A winch on a survey boat pays out a braided line, 2.5 mm thick, over two guide rollers. Please design the roller; both places use the same one.

It runs on a fixed 11.95 mm axle between side plates 54 mm apart. Each end takes a flanged plastic bush: 12 mm bore, 14 mm outside, 9 mm long in all, flange 1 mm thick.

The line leaves a drum 200 mm away and wanders up to 28 mm to either side of the middle. The next wheel has a groove only 6 mm wide, in the middle, so the roller should lead the line there. Cables cross 27 mm above the axle.

The line runs at 0.5 m/s and pulls 100 N when it snags. At the bow it turns through up to 109°, which presses on the roller with 2 × 100 × sin 54° = 162 N. It brings up water and grit. 120 a year.

A wandering line that must reach a narrow groove asks for a waist. The roller falls from 40 mm across near its ends to 30 mm over the middle 6 mm, at 14°. The line arrives at 8° at most, so the slope leads it inwards. At the waist the line still bends round twelve times its own thickness.

Width comes from the plates: 51.5 mm and two 1 mm flanges leave 0.5 mm of play in 54.

The bore is 14 mm right through, with a lead-in at each end for pressing in the bushes. That leaves 8 mm of wall at the waist. The worst load presses the bushes with 162 / (2 × 12 × 9) = 0.75 MPa, which plastic bears when wet.

Aluminium keeps it light, so the line turns it easily. It is turned from bar and left bare, so grit in the braid will wear it in time.

CAD program (FreeCAD, mm):

```python
"""Roller."""

import FreeCAD as App
import Part
from FreeCAD import Vector

BUSH_SEAT = 14
ROLLER_R, ROLLER_WAIST, ROLLER_W = 20, 15, 51.5


def half(*points):
    """The half section, (radius, z), of something round."""
    corners = [Vector(r, 0, z) for r, z in points]
    return Part.Face(Part.makePolygon(corners + corners[:1]))


ROLLER_RIM = [(ROLLER_R - 0.5, -ROLLER_W / 2), (ROLLER_R, 0.5 - ROLLER_W / 2), (ROLLER_R, 3 - ROLLER_W / 2), (ROLLER_WAIST, -3),
              (ROLLER_WAIST, 3), (ROLLER_R, ROLLER_W / 2 - 3), (ROLLER_R, ROLLER_W / 2 - 0.5), (ROLLER_R - 0.5, ROLLER_W / 2)]


def bore(d, width):
    """A through bore with a lead-in at each end."""
    return half((0, -width / 2), (d / 2 + 0.4, -width / 2), (d / 2, 0.4 - width / 2), (d / 2, width / 2 - 0.4), (d / 2 + 0.4, width / 2), (0, width / 2))


part = half((0, -ROLLER_W / 2), *ROLLER_RIM, (0, ROLLER_W / 2)).revolve(Vector(0, 0, 0), Vector(0, 0, 1), 360)
part = part.cut(bore(BUSH_SEAT, ROLLER_W).revolve(Vector(0, 0, 0), Vector(0, 0, 1), 360))

result = part
Part.show(result)
```
